Two parallel aluminium spars stick out over a mould, and a robot's arms ride on rails between them. Design the piece that ties their free ends together.

Measure from the middle between the spars and from their underside. Each spar is 80 mm high from 101 to 143 mm out. Inside that, a ledge reaches in to 73 mm, 58 mm high. Each end face has an M8 thread at 83 mm out, height 38. It also has a 6 mm dowel at 107 mm out, height 15, standing 7 mm proud.

The rails must stay parallel and at their distance. When the robot hits its end stop, 590 N acts sideways about 0.7 m from the spars' root, which can put 83 N m on each corner of the tie. The space in front is free. 300 a year.

Spacing matters more than strength here, so the plate takes its position from the two dowels and not from its screws. Their holes are 6.03 mm, bored in one clamping and 8.5 mm deep, so they do not show in front. With one M8 screw at each side, the dowel also keeps the spar from twisting about the screw.

It is milled from 6061 bar, 12 mm thick and 286 mm wide, matching the spars' outer faces. The upper edge dips between the spars in a shallow arc, and the lower edge bows down by the same 22 mm, so 58 mm of height remains in the middle.

At a screw hole about 41 mm of height is left. 83 N m there gives roughly 93 MPa, well below yield at 240 MPa. The screw heads are sunk 4 mm.

The part in build123d (millimetres):

```python
"""Tip plate. The spars' underside is z = 475, and their end faces are y = -997; x is measured from the middle between them."""

from functools import cache
from itertools import product as every
from typing import NamedTuple
from build123d import *

RIGHT, LEFT, BACK, FRONT, UP, DOWN = (Vector(v) for v in ((1, 0, 0), (-1, 0, 0), (0, 1, 0), (0, -1, 0), (0, 0, 1), (0, 0, -1)))
CUT = Mode.SUBTRACT


class Bolts(NamedTuple):
    """A screwed joint: thread, length, the way the screws are driven, the seats of their heads, and the length that they clamp."""
    size: int
    length: int
    way: Vector
    seats: list
    grip: float
    kind: str = "Screw"


def grid(*axes):
    """All points of a rectangular pattern; each coordinate is a number or a row of numbers."""
    return [Vector(p) for p in every(*([a] if isinstance(a, (int, float)) else a for a in axes))]


def both(half, middle=0):
    return (middle - half, middle + half)


CLEARANCE = {3: 3.4, 4: 4.5, 5: 5.5, 6: 6.6, 8: 9, 12: 13.5}
COUNTERBORE = {3: 6.5, 4: 8, 5: 10, 6: 11, 8: 15}
SPAR_X = (101, 143)
SPAR_Y = (-997, 115)
SPAR_Z = (475, 555)
LEDGE_Z = 533
KICK_RAIL_X = 83
TIP_T, TIP_SAG, TIP_SINK = 12, 22, 4
TIP_BOLTS = Bolts(8, 25, BACK, grid(KICK_RAIL_X, SPAR_Y[0] - TIP_T + TIP_SINK, 513), TIP_T - TIP_SINK, "Button screw")
TIP_DOWELS, TIP_DOWEL, TIP_DOWEL_IN = grid(both(107), SPAR_Y[0], 490), (6, 16), 9  # they space the spars and keep them from twisting
TIP_DOWEL_SEAT = TIP_DOWEL[0] + 0.03


def boss(d, spots, way, length, mode=Mode.ADD):
    with Locations(*(Plane(Vector(p), z_dir=way) for p in spots)):
        Cylinder(d / 2, length, align=(Align.CENTER, Align.CENTER, Align.MIN), mode=mode)


def drill(d, spots, way, depth):
    boss(d, spots, way, depth, CUT)


def clear(bolts, sink=0, depth=None):
    drill(CLEARANCE[bolts.size], bolts.seats, bolts.way, depth or bolts.grip)
    if sink:
        drill(COUNTERBORE[bolts.size], bolts.seats, -bolts.way, sink)


def leftward(bolts):
    """The same joint on the left spar."""
    flip = lambda v: Vector(-v.X, v.Y, v.Z)
    return bolts._replace(way=flip(bolts.way), seats=[flip(p) for p in bolts.seats])


@cache
def make_tip_plate():
    (x0, x1), (z0, z1) = SPAR_X, SPAR_Z
    with BuildPart() as part:
        with BuildSketch(Plane.XZ.offset(-SPAR_Y[0])) as sketch:
            with BuildLine():
                for s in (-1, 1):
                    Polyline((s * x0, LEDGE_Z), (s * x0, z1), (s * x1, z1), (s * x1, z0), (s * KICK_RAIL_X, z0))
                ThreePointArc((-x0, LEDGE_Z), (0, LEDGE_Z - TIP_SAG), (x0, LEDGE_Z))
                ThreePointArc((-KICK_RAIL_X, z0), (0, z0 - TIP_SAG), (KICK_RAIL_X, z0))
            make_face()
            fillet([v for v in sketch.vertices() if abs(v.X) < x1 and v.Y < z1], 8)
        extrude(amount=TIP_T, dir=FRONT)
        clear(TIP_BOLTS, sink=TIP_SINK)
        clear(leftward(TIP_BOLTS), sink=TIP_SINK)
        drill(TIP_DOWEL_SEAT, TIP_DOWELS, FRONT, TIP_DOWEL[1] - TIP_DOWEL_IN + 1.5)
    return part.part


result = make_tip_plate()
```
